- This half of a floor robot's wheel gearbox holds the motor; the box swings as the wheel's arm.
- Datum: wheel axis and seam plane. Positions are behind/above the axis, depths inward from the seam.
- Motor at 28.2/8.1, its face 8.5 deep: 6.4 mm boss, two M3 holes 17 apart on a line rising 42° rearward. The M3 × 4 screws may enter the can by 1.5 mm.
- Gear pins 2 × 16 mm, held here, ends 8.7 deep: at 18.5/18.9 (gear starts 6.4 deep) and 4/15 (2.8 deep). Gears are up to 25.7 mm across.
- Bush 4 × 7 × 3 mm on the wheel axis, 4.3 to 7.3 deep. The shaft runs on through to 10.3 and takes a clip outside.
- Swing hole 6.3 mm at 50/0, wall face 10.8 deep.
- The other half is screwed on from its own side with 2.2 mm screws: 16/2, −11/18, 42/13.5.
- Someone stepping on the robot puts 222 N on the bush.
- Yearly need: 60,000.

Gears, pins, bush and motor must all sit true to each other, so one moulded ABS tray locates them. It is 8.5 mm deep with 1.5 mm walls.

Under the motor screws the floor thickens to 2.5 mm. An M3 × 4 screw then enters the can by exactly the 1.5 mm allowed. A 6.6 mm hole centres the motor on its boss.

The pins are pressed into 1.98 mm blind bores, whose floors set their depth. The bosses stand 1.2 mm proud outside to give that depth, yet the pin nearer the motor is gripped over only 2.15 mm and relies on the other half for its free end. The proud ends taper from 4.3 mm at the tray's outer face to 4.25 mm at the tip: a single taper through the whole boss would widen them outward by 0.05 mm, which catches in the mould.

The bush is pressed into 6.94 mm against a shoulder and gripped over 2.6 mm behind the lead-in: 222 N / (7 × 2.6) = 12 MPa, well within ABS. A 4.5 mm hole lets the shaft through to its clip. A 6 mm trunnion carries the swing, and three tapered pilot holes take the closing screws.

The model, in CadQuery:

```python
"""Right inner gear case. x runs rearward from the wheel axis, y up, z outward from the seam, so depths are negative."""

import math
import cadquery as cq

THIN = 1.5
DRAFT = 0.8
SMALL_PILOT = 1.7
SMALL_BOSS = 4.6
BOSS = 6.0
LEAD_IN = 0.4  # at the mouth of the bush's bore
MODULE = 0.5
MOTOR_TEETH = 10
WHEEL_TEETH = 48
PINION_TEETH = 12
AXLE_TEETH = 50
END_PLAY = 0.15
GEAR_PIN, GEAR_PIN_W = (2, 16), -8.7
FIRST_W = -6.4
SECOND_W = -2.8
WHEEL_MOTOR_FACE = (17, 3)
MOTOR_SEAT = 2.5
CASE_X, CASE_W, NOSE_END_R, GEAR_ROOM_R = 79, 8.5, 15.2, 14.6
TRAIN_ANGLES = (75, 15, -48)
PIVOT = (50, 0)
TRUNNION_D = 6
CASE_SCREWS = [(16, 2), (-11, 18), (42, 13.5)]
HORN = (42, 23.5)
JOURNAL_D = 4
SHAFT_W = (-10.3, -4.2, 6.8, 14.5, 30.6, 33)
INNER_BUSH_W = -7.3
BAY = [(68.2, 3, 1), (116, 3, 1.5), (116, 68, 3), (95, 68), (95, 90.3, 1), (68.2, 90.3, 1)]


def polar(r, angle, at=(0, 0)):
    return at[0] + r * math.cos(math.radians(angle)), at[1] + r * math.sin(math.radians(angle))


def centres(a, b):
    return MODULE * (a + b) / 2


SECOND = polar(centres(AXLE_TEETH, PINION_TEETH), TRAIN_ANGLES[0])
FIRST = polar(centres(WHEEL_TEETH, PINION_TEETH), TRAIN_ANGLES[1], SECOND)
MOTOR = polar(centres(WHEEL_TEETH, MOTOR_TEETH), TRAIN_ANGLES[2], FIRST)


def discs(points, d, z0, z1, angle=DRAFT):
    """Round solids of diameter d at z0 drawn out to z1, narrowing by the draft angle."""
    height = abs(z1 - z0)
    base, way = cq.Vector(0, 0, z0), cq.Vector(0, 0, math.copysign(1, z1 - z0))
    if angle:
        solid = cq.Solid.makeCone(d / 2, d / 2 - height * math.tan(math.radians(angle)), height, base, way)
    else:
        solid = cq.Solid.makeCylinder(d / 2, height, base, way)
    return cq.Workplane("XY").pushPoints(points).eachpoint(lambda loc: solid.moved(loc))


def belt(circles, inset=0, z=0):
    """The outline that runs anticlockwise round circles (x, y, radius); a negative radius is a hollow."""
    circles = [(x, y, r - inset) for x, y, r in circles]
    normals = [
        math.degrees(math.atan2(b[1] - a[1], b[0] - a[0]) - math.acos((a[2] - b[2]) / math.dist(a[:2], b[:2])))
        for a, b in zip(circles, circles[1:] + circles[:1])
    ]
    wire = cq.Workplane("XY", origin=(0, 0, z)).moveTo(*polar(circles[0][2], normals[-1], circles[0]))
    for k, (x, y, r) in enumerate(circles):
        sweep = (normals[k] - normals[k - 1]) % 360 - 360 * (r < 0)
        wire = wire.threePointArc(polar(r, normals[k - 1] + sweep / 2, (x, y)), polar(r, normals[k], (x, y)))
        following = circles[(k + 1) % len(circles)]
        wire = wire.lineTo(*polar(following[2], normals[k], following))
    return wire.close().val()


def case_outline(inset=0, z=0):
    return belt(
        [
            (*PIVOT, 4.6),
            (HORN[0], HORN[1] - 1, 4.5),
            (*FIRST, GEAR_ROOM_R),
            (*SECOND, GEAR_ROOM_R),
            (*CASE_SCREWS[1], 4),
            (0, 0, NOSE_END_R),
            (17.5, -6.5, -3),
            (*MOTOR, 13),
        ],
        inset,
        z,
    )


def case_block(inset, depth):
    """The case's outline drawn down from the seam, narrowing by the draft angle."""
    narrowed = inset + depth * math.tan(math.radians(DRAFT))
    return cq.Workplane(obj=cq.Solid.makeLoft([case_outline(inset), case_outline(narrowed, -depth)], True))


def motor_screws(motor, toward, face):
    angle = math.degrees(math.atan2(toward[1] - motor[1], toward[0] - motor[0]))
    return [polar(face[0] / 2, angle + turn, motor) for turn in (90, -90)]


WHEEL_MOTOR_SCREWS = motor_screws(MOTOR, FIRST, WHEEL_MOTOR_FACE)


def case_half(bearing_w, trunnion_w):
    """The tray with its screw bosses, bearing and trunnion."""
    floor = 1 - CASE_W
    return (
        case_block(0, CASE_W)
        .cut(case_block(THIN, CASE_W - THIN))
        .union(discs(CASE_SCREWS[::2], SMALL_BOSS, floor, 0, 1.2))
        .union(discs([CASE_SCREWS[1]], BOSS - 0.2, floor, 0, 1.2))
        .union(discs([(0, 0)], 10.4, floor, bearing_w))
        # Trunnion on which the case swings
        .union(discs([PIVOT], 8.6, floor, -trunnion_w, 1.5))
        .union(discs([PIVOT], TRUNNION_D, -trunnion_w, -trunnion_w - 3, 0))
        .cut(discs([PIVOT], 3, -trunnion_w - 4, 0.5 - CASE_W, 1.2))
    )


def make_inner_case_right():
    bearing_w = SHAFT_W[1] - 0.1
    case = case_half(bearing_w, CASE_X - BAY[0][0] - 0.3)
    for at, level in ((FIRST, FIRST_W), (SECOND, SECOND_W)):
        # The pin's boss narrows both ways from the floor, so that its proud end leaves the mould
        case = (
            case.union(discs([at], 4.3, -CASE_W, GEAR_PIN_W - 1, 1.2))
            .union(discs([at], 4.3, 1 - CASE_W, level - END_PLAY, 1.2))
            .cut(discs([at], GEAR_PIN[0] - 0.02, 0, GEAR_PIN_W, 0))
        )
    return (
        case.cut(discs([(0, 0)], 6.94, 0, INNER_BUSH_W, 0))
        .cut(discs([(0, 0)], 6.94 + 2 * (LEAD_IN + 0.05), bearing_w + 0.05, bearing_w - LEAD_IN - 0.2, 45))
        .union(discs(WHEEL_MOTOR_SCREWS, 7.6, 1 - CASE_W, MOTOR_SEAT - CASE_W, 0))
        .cut(discs([MOTOR], 6.6, 0, -CASE_W - 1, 0))
        .cut(discs([(0, 0)], JOURNAL_D + 0.5, 0, -CASE_W - 1, 0))
        .cut(discs(WHEEL_MOTOR_SCREWS, WHEEL_MOTOR_FACE[1] + 0.3, 0, -CASE_W - 1, 0))
        .cut(discs(CASE_SCREWS, SMALL_PILOT + 0.1, 0, -6, 1))
    )


result = make_inner_case_right()
```
